The shelves of a serving robot hang on a tall arch. This piece joins one leg of the arch to the base, above a drive wheel.

Datum: the top of the base's upper plate, midway between two columns; x outboard, y rearward, z up.
- Columns: M8 screws from above at (0, ±100).
- Leg: an aluminium channel, 40 mm wide, that leans rearward by 8.5° and crosses y = 0 at z = 61. Its flat inner face is at x = 20, from z = 35 upward (32 at the rear corner); M6 threads at y ±7.5, z = 45 and 77. A 6 mm pin sticks inward from it at y = 0, z = 91, and should carry the arch while it is screwed on.
- A wheel cover lies between y = ±72; it is 12.5 mm high at x = 14 and falls outward.
- A plastic shell slides past; above z = 34 nothing may stand inboard of x = 13.5, and the piece must end below z = 100, where the shell steps outward.
- Cables with plugs of 15 x 10 mm pass outward below the leg's end.
- Load: 54 N·m fore and aft at the datum, and 220 N down.
- 4,000 a year.

Only 6.5 mm is free between the sliding shell and the leg, so the foot is a plate: 6 mm S235, laser-cut, bent once and zinc-plated. The M6 screws are countersunk from inside to stay flush.

Two ears, each 32 mm wide, sit on the columns. Their holes end 3.5 mm from the bend, which would pull them out of round, so they are drilled after bending and before plating. Between them a bridge 25 mm deep starts 13 mm up and clears the wheel cover. With the columns 200 mm apart, the moment gives 270 N an ear and the weight 110 N. On a lever of 74 mm, 380 N puts 28 N·m into the bridge's 625 mm³, or 45 MPa. At the bend, 380 N x 17 mm over 192 mm³ is 34 MPa.

A neck rises from the bridge to the leg's screws and ends in a fork. The pin drops into it and carries the arch's weight, so the arch need only be steadied while its screws go in. A slot of 26 x 13 mm under the leg's end passes the plugs and takes a grommet.

The part in CadQuery (millimetres):

```python
"""Arch foot. Bridges two columns over the wheel. Drawn on the right. Origin: on the floor, in the middle of the robot; the brief's datum is at (185, 0, 173)."""

import cadquery as cq

CLEAR = {3: 3.4, 3.5: 3.8, 4: 4.5, 5: 5.5, 6: 6.6, 8: 9}  # clearance holes by screw size
UPPER_Z = 169
UPPER_T = 4
UPPER_TOP = UPPER_Z + UPPER_T
HEAVY_T = 6
COLUMN_X = 185
COLUMN_Y = 100
COLUMNS = [(x, y) for x in (-COLUMN_X, COLUMN_X) for y in (-COLUMN_Y, COLUMN_Y)]
LEAN_Z = 234
FRAME_X = 205
FRAME_H = 40
FOOT_SCREWS, FOOT_SINK = [(y, z) for y in (-7.5, 7.5) for z in (LEAN_Z - 16, LEAN_Z + 16)], 13.5
FOOT_EAR, FOOT_NECK, FOOT_BRIDGE, FOOT_TOP = 32, 52, (186, 211), 272
FOOT_WAY_Z, FOOT_WAY = 197.5, (26, 13)  # the cables pass with their plugs on
REST_D, REST_Z, REST_MOUTH = 6, 264, 12  # a pin in the frame drops into a fork of the foot
FAR = 700

inner, outer = COLUMN_Y - FOOT_EAR / 2, COLUMN_Y + FOOT_EAR / 2

# the bent sheet; the inner radius is one thickness
bend_x, bend_z = FRAME_X - 2 * HEAVY_T, UPPER_TOP + 2 * HEAVY_T
sheet = (
    cq.Workplane("XZ")
    .moveTo(COLUMN_X - 14, UPPER_TOP)
    .lineTo(bend_x, UPPER_TOP)
    .tangentArcPoint((FRAME_X, bend_z), relative=False)
    .lineTo(FRAME_X, FOOT_TOP)
    .lineTo(FRAME_X - HEAVY_T, FOOT_TOP)
    .lineTo(FRAME_X - HEAVY_T, bend_z)
    .tangentArcPoint((bend_x, UPPER_TOP + HEAVY_T), relative=False)
    .lineTo(COLUMN_X - 14, UPPER_TOP + HEAVY_T)
    .close()
    .extrude(outer, both=True)
)

edge = [(inner, FOOT_BRIDGE[0]), (inner, UPPER_Z), (outer, UPPER_Z), (outer, FOOT_BRIDGE[1]), (FOOT_NECK / 2, FOOT_BRIDGE[1]), (FRAME_H / 2, FOOT_TOP)]
side = (
    cq.Workplane("YZ")
    .polyline(edge + [(-y, z) for y, z in edge[::-1]])
    .close()
    .extrude(FAR)
    .edges("|X")
    .filter(lambda e: e.Center().z > FOOT_BRIDGE[0] + 1)
    .fillet(4)
)

# cable way
way = cq.Workplane("YZ", origin=(0, 0, FOOT_WAY_Z)).slot2D(*FOOT_WAY).extrude(FAR)

seat = REST_D / 2 + 0.1  # the fork carries the frame while its screws go in
fork = (
    cq.Workplane("YZ", origin=(0, 0, REST_Z + 0.1))
    .circle(seat)
    .extrude(FAR)
    .polyline([(-seat, 0), (seat, 0), (REST_MOUTH / 2, FOOT_TOP - REST_Z), (-REST_MOUTH / 2, FOOT_TOP - REST_Z)])
    .close()
    .extrude(FAR)
)

foot = sheet.intersect(side).cut(way).cut(fork)
foot = (
    foot.copyWorkplane(cq.Workplane("ZY", origin=(FRAME_X - HEAVY_T, 0, 0)))
    .pushPoints([(z, y) for y, z in FOOT_SCREWS])
    .cskHole(CLEAR[6], FOOT_SINK, 90)
)
foot = (
    foot.copyWorkplane(cq.Workplane("XY", origin=(0, 0, UPPER_TOP + HEAVY_T)))
    .pushPoints(COLUMNS[2:])
    .hole(CLEAR[8])
)

result = foot
```
